This part joins a hexacopter's arm tube to its fold pin. Datum: pin axis along y, x along the tube, z up, y = 0 mid-width.

Requirements:
- Tube 30 mm (h9), axis at z = 15, inner end at x = 8; held against turning and pulling out, but replaceable.
- Pin 6 mm, in two bought bushes 8 mm outside, 10 mm long.
- Fork 36.2 mm wide, shared with two 0.8 mm washers. Behind x = 46 stay below z = 33.5.
- Arm up: the frame's stop is the plane x = 46, from z = 23 to 39, out to y = ±24.
- A latch wire, 2.5 mm thick and 21 mm wide inside, pulls inward with up to 500 N, centred at x = 51.7, z = 44.5.
- Arm folded 90° down: a plate edge meets the underside at x = 8, z = -7.
- Leads pass into the tube through a liner 20 mm outside.
- Thrust 72 N up at x = 381. Farm spray outdoors.
- 1,440 a year.

At the mouth the tube brings 72 x 328 mm = 23.6 N m, so I give it a seat 45 mm deep, bored 30.05 mm in a 34 mm wide body. A 1 mm saw slit under the mouth lets one M3 cross bolt draw the seat shut. The same bolt passes through the tube and stops it turning or pulling out.

The flange at x = 46 is 7 mm thick, with 48 mm wings that land on the stop. Above it stands a 14 mm wide hook, recessed 2.5 mm for the wire. The 4.5 mm left behind the wire bends at 500 x 5.5 / (14 x 4.5² / 6) = 58 MPa, which 6061-T6 carries well.

The lug has a 7 mm radius and a flat underside that rests on the plate edge when folded. An 8 mm hole takes both bushes, with lead-ins for pressing. Windows in the sides take out weight. It is milled from the front, both sides, above and below, then anodised with the bores masked. The cuts from above and below make the square corners behind the flange, at z = 32 and z = -2. A cutter from the side would leave its radius there, and at the top anything over 1.5 mm breaks the limit of z = 33.5.

CAD program (CadQuery, mm):

```python
"""Arm socket. About the fold pin, x along the tube."""

import math
import cadquery as cq

M3_CLEAR = 3.4
LEAD_IN = 0.4
TUBE_START = 8
TUBE_Z = 15
SOCKET_W, SOCKET_LUG_R, SOCKET_BORE, SOCKET_WAY = 34, 7, 30.05, 20
FLANGE_X, FLANGE_T, FLANGE_W, FLANGE_WAIST, FLANGE_LOW, FLANGE_HIGH, FLANGE_ROUND = 46, 7, 48, 40, -6, 39, 6
HOOK_W, HOOK_TOP, HOOK_LIP, HOOK_DEPTH = 14, 49, 2.5, 2.5
SOCKET_WINDOW = (28, 26, 22, 7)  # middle, length, height, corner radius
SLIT_W, SLIT_SAW_D, SLIT_X, SLIT_RISE = 1, 50, 34, 2
CROSS_BOLT_X = FLANGE_X + FLANGE_T / 2
BUSH_D = 8


def cos(degrees):
    return math.cos(math.radians(degrees))


def sin(degrees):
    return math.sin(math.radians(degrees))


def polar(radius, angle):
    return radius * cos(angle), radius * sin(angle)


def socket_body():
    low, high = TUBE_Z - SOCKET_W / 2, TUBE_Z + SOCKET_W / 2
    back = 90 + math.degrees(math.acos(SOCKET_LUG_R / (high - 4)))
    return (
        cq.Workplane("XZ", origin=(0, SOCKET_W / 2, 0))
        .polyline([(0, -SOCKET_LUG_R), (10, -SOCKET_LUG_R), (18, low), (FLANGE_X, low), (FLANGE_X, high), (4, high), (0, high - 4), polar(SOCKET_LUG_R, back)])
        .threePointArc(polar(SOCKET_LUG_R, (back + 270) / 2), (0, -SOCKET_LUG_R))
        .close()
        .extrude(SOCKET_W)
        .edges(cq.selectors.NearestToPointSelector((18, 0, low)))
        .fillet(8)
    )


def socket_flange():
    """Seen along the tube: wings above and below a waist, and the latch's hook on top."""
    wing, waist = FLANGE_W / 2, FLANGE_WAIST / 2
    half = [(wing, FLANGE_LOW), (wing, FLANGE_LOW + 6), (waist, TUBE_Z - 7), (waist, TUBE_Z + 7), (wing, FLANGE_HIGH - 9), (wing, FLANGE_HIGH),
            (HOOK_W / 2, FLANGE_HIGH), (HOOK_W / 2, HOOK_TOP)]

    def inner_corner(e):
        y, z = abs(e.Center().y), e.Center().z
        return (abs(z - FLANGE_HIGH) < 0.1 and y < waist) or abs(y - waist) < 0.1

    return (
        cq.Workplane("YZ", origin=(FLANGE_X, 0, 0))
        .polyline(half + [(-y, z) for y, z in reversed(half)])
        .close()
        .extrude(FLANGE_T)
        .edges("|X").filter(inner_corner).fillet(3.5)
        .edges("|X").filter(lambda e: abs(e.Center().y) > wing - 0.1 and e.Center().z > FLANGE_HIGH - 1).fillet(FLANGE_ROUND)
        .edges("|X").filter(lambda e: not FLANGE_LOW + 0.1 < e.Center().z < HOOK_TOP - 0.1).fillet(2)
    )


def socket_window():
    x, length, height, corner = SOCKET_WINDOW
    return (
        cq.Workplane("XZ", origin=(x, SOCKET_W, TUBE_Z))
        .rect(length, height)
        .extrude(2 * SOCKET_W)
        .edges("|Y")
        .fillet(corner)
    )


front = FLANGE_X + FLANGE_T
socket = socket_body().union(socket_flange())

# the bail lies under the lip of the hook
socket = socket.cut(
    cq.Workplane("XY", origin=(front, 0, FLANGE_HIGH))
    .box(2 * HOOK_DEPTH, FLANGE_W, HOOK_TOP - HOOK_LIP - FLANGE_HIGH, centered=(True, True, False))
)

tube_end = cq.Workplane("YZ", origin=(front, 0, TUBE_Z))
socket = (
    socket.copyWorkplane(tube_end)
    .hole(SOCKET_WAY)
    .copyWorkplane(tube_end)
    .cskHole(SOCKET_BORE, SOCKET_BORE + 2 * LEAD_IN, 90, front - TUBE_START)
)

socket = socket.cut(socket_window())

for plane, y in (("ZX", SOCKET_W / 2), ("XZ", -SOCKET_W / 2)):
    socket = socket.copyWorkplane(cq.Workplane(plane, origin=(0, y, 0))).cskHole(BUSH_D, BUSH_D + 2 * LEAD_IN, 90)

socket = socket.copyWorkplane(cq.Workplane("XZ", origin=(CROSS_BOLT_X, -FLANGE_W / 2, TUBE_Z))).hole(M3_CLEAR)

# slit, drawn shut by the cross bolt
socket = socket.cut(
    cq.Workplane("XZ", origin=(front, 0, SLIT_RISE - SLIT_SAW_D / 2))
    .slot2D(2 * (front - SLIT_X) + SLIT_SAW_D, SLIT_SAW_D)
    .extrude(SLIT_W / 2, both=True)
)

result = socket
```
